This cover closes the back of a weatherproof junction box on a robot's turret and carries the two connectors that feed the arm. The box's back is 88 mm wide and 76 mm high above the turret's plate, with a 70 x 40 mm window centred at 42 mm, a rubber gasket, and M4 threads 37 mm either side of the middle at heights of 11 and 69 mm. Each connector needs a 24 mm hole and four M3 screws on a 24.6 mm square, and has a 31 mm flange and a 32.5 mm coupling nut that is turned by hand; the connectors are wired with the cover held loose, in a run of 25 a year.

A flat plate is enough, so I laser-cut it from 6 mm 6061, then drill its eight M3 holes at 2.5 mm and tap them; holes that small don't laser cleanly through 6 mm. The thickness comes from the connector screws: 6 mm gives an M3 thread twelve turns, so no nuts are needed behind a cover that is wired in the hand. It also keeps the plate stiff on its gasket between only four screws.

The plate is 88 x 75 mm and starts 1 mm above the turret, so it seats on the gasket and not on the plate below.

The connectors sit 21 mm either side of the middle, at a height of 36 mm. That puts both 24 mm holes wholly inside the window and leaves 9.5 mm between the coupling nuts. Their flanges end at 51.5 mm and start at 20.5 mm, clear of the cover's own screws above and below. Those pass through 4.5 mm holes, so the cover comes off with its connectors still wired.

The part in CadQuery (millimetres):

```python
"""Turret box lid."""

import cadquery as cq

CLEAR = {3: 3.4, 4: 4.5, 5: 5.5, 6: 6.6, 8: 9, 10: 11, 12: 13.5}
SHELLS = {12: (26.2, 20.6, 19, 17.5, 26.2, 18), 14: (28.6, 23, 22.2, 20.6, 29.4, 21), 16: (31, 24.6, 25.4, 23.8, 32.5, 24)}
SHELL_OF = {"": 12, "firing": 14, "harness": 16, "power": 16}  # only the firing lead has shell 14, so that it mates with nothing else
FEED_Y = 21  # the arm's supply and signal leads lie side by side
TURRET_BOX = (96, 88, 76)
TURRET_LID_T = 6
TURRET_SOCKET_H = 36
TURRET_LID_SCREWS = [(y, z) for y in (-37, 37) for z in (11, 69)]


def corners(length, width, centre=(0, 0)):
    return [(centre[0] + i * length / 2, centre[1] + j * width / 2) for i in (-1, 1) for j in (-1, 1)]


def holes(body, points, d):
    """Holes right through from the top face."""
    return body.faces(">Z").workplane(origin=(0, 0, 0)).pushPoints(points).hole(d)


def socket_seats(body, point, kind=""):
    """A panel hole and four M3 threads for each socket."""
    shell = SHELL_OF[kind]
    body = holes(body, [point], SHELLS[shell][5])
    return holes(body, corners(SHELLS[shell][1], SHELLS[shell][1], point), 3)


_, width, height = TURRET_BOX
lid = (
    cq.Workplane("XY", origin=(0, (height + 1) / 2, 0))
    .box(width, height - 1, TURRET_LID_T, centered=(True, True, False))
    .edges("|Z")
    .fillet(4)
)
lid = holes(lid, TURRET_LID_SCREWS, CLEAR[4])
for s, kind in ((-1, "power"), (1, "harness")):
    lid = socket_seats(lid, (s * FEED_Y, TURRET_SOCKET_H), kind)

result = lid
```
